- Payload deck under an inspection aircraft. It carries either a camera gimbal on rubber dampers or another payload of 1 kg.
- Datum: plate centre, x across the aircraft.
- Held from above by four hangers, one M3 screw each, at (±55, ±17).
- Dampers: four, with 7 mm necks, at (±65, ±33). They snap in.
- Safety pins for the gimbal: two, each on an M3 screw from below, at (±52, 0).
- Other payload: four M3 screws from below, in a 45 mm square round the centre.
- A video transmitter, 44 x 38 mm, stands on top at (-24, 0), on M2.5 screws at y = ±12.
- Rail clamps stand 1 mm above the plate's top, beyond y = ±44.5, near x = ±65.
- Load: 25 N downward, the payload at 2.5 g.
- Outdoors; 60 a year.

All the neighbours meet this part in one plane, so it is a flat plate, laser cut from 2 mm 6061, countersunk in two holes and anodised.

The middle is 130 x 60 mm. Only the dampers need more width, so each side ends in a lobe 18 mm wide that reaches y = ±42, 2.5 mm short of the rail clamps.

Payload and safety pins are screwed from below, where nobody can hold a nut. Six clinch nuts in 4.2 mm holes take those screws. Their heads lie on top, so the load pulls them against the plate rather than out of it.

The transmitter's two screws also come from below. Button heads would stand 1.4 mm proud of the face that the other payload bears on, so a flat payload would not seat. Both M2.5 holes therefore have a 90° countersink from below, 5.7 mm across, for countersunk screws M2.5 x 6. It takes 1.4 mm of the plate's 2 mm, and the screws reach 4 mm into the transmitter.

A window of 38 x 30 mm saves weight on the side without the transmitter. The weakest section runs through it and two nut holes, with 21.6 mm of metal left. Half the payload, 12.5 N, acts 32.5 mm from the hangers: 406 N mm / 14.4 mm³ = 28 MPa, about a tenth of the yield.

The part in CadQuery (millimetres):

```python
"""Rail plate."""

import cadquery as cq

M25_CLEAR = 2.9
M25_SINK = 5.7  # head of ISO 10642 M2.5
M3_CLEAR = 3.4
CLINCH_D = 4.2  # shank of M3 clinch nuts and standoffs
RAIL_X = 65
PINCH_X = 10
HANGER_Y = 17
MOUNT_T = 2
DAMPER_Y = 33
DAMPER_NECK = 7
LOBE_R = 9
DAMPERS = [(i * RAIL_X, j * DAMPER_Y) for i in (1, -1) for j in (1, -1)]
HANGERS = [(i, j * HANGER_Y) for i in (1, -1) for j in (1, -1)]
SENDER_AT = (-24, 0)
CASE_PITCH = 24
RAIL_PLATE_W, PAYLOAD_SQUARE = 60, 45  # another payload is screwed on in place of the gimbal, by four M3 on the standard 45 mm square
DROP_X = 52
HANGER_SCREWS = [(i * (RAIL_X - PINCH_X), y) for i, y in HANGERS]
SENDER_SCREWS = [(SENDER_AT[0], SENDER_AT[1] + j * CASE_PITCH / 2) for j in (1, -1)]
PAYLOAD_NUTS = [(i * PAYLOAD_SQUARE / 2, j * PAYLOAD_SQUARE / 2) for i in (1, -1) for j in (1, -1)]
DROP_PINS = [(DROP_X, 0), (-DROP_X, 0)]

plate = (
    cq.Workplane("XY")
    .rect(2 * RAIL_X, RAIL_PLATE_W)
    .extrude(MOUNT_T)
    .pushPoints([(RAIL_X, 0), (-RAIL_X, 0)])
    .slot2D(2 * DAMPER_Y + 2 * LOBE_R, 2 * LOBE_R, 90)
    .extrude(MOUNT_T)
    .edges("|Z")
    .filter(lambda e: abs(abs(e.Center().y) - RAIL_PLATE_W / 2) < 0.1)
    .fillet(2)
)

window = cq.Workplane("XY").center(25, 0).rect(38, 30).extrude(MOUNT_T).edges("|Z").fillet(6)

plate = (
    plate.cut(window)
    .faces(">Z")
    .workplane(origin=(0, 0, 0))
    .pushPoints(PAYLOAD_NUTS + DROP_PINS)
    .hole(CLINCH_D)
    .pushPoints(DAMPERS)
    .hole(DAMPER_NECK)
    .pushPoints(HANGER_SCREWS)
    .hole(M3_CLEAR)
)

result = (
    plate.faces("<Z")
    .workplane(origin=(0, 0, 0))
    .pushPoints(SENDER_SCREWS)  # 90° countersinks in the underside, where another payload bears
    .cskHole(M25_CLEAR, M25_SINK, 90)
)
```
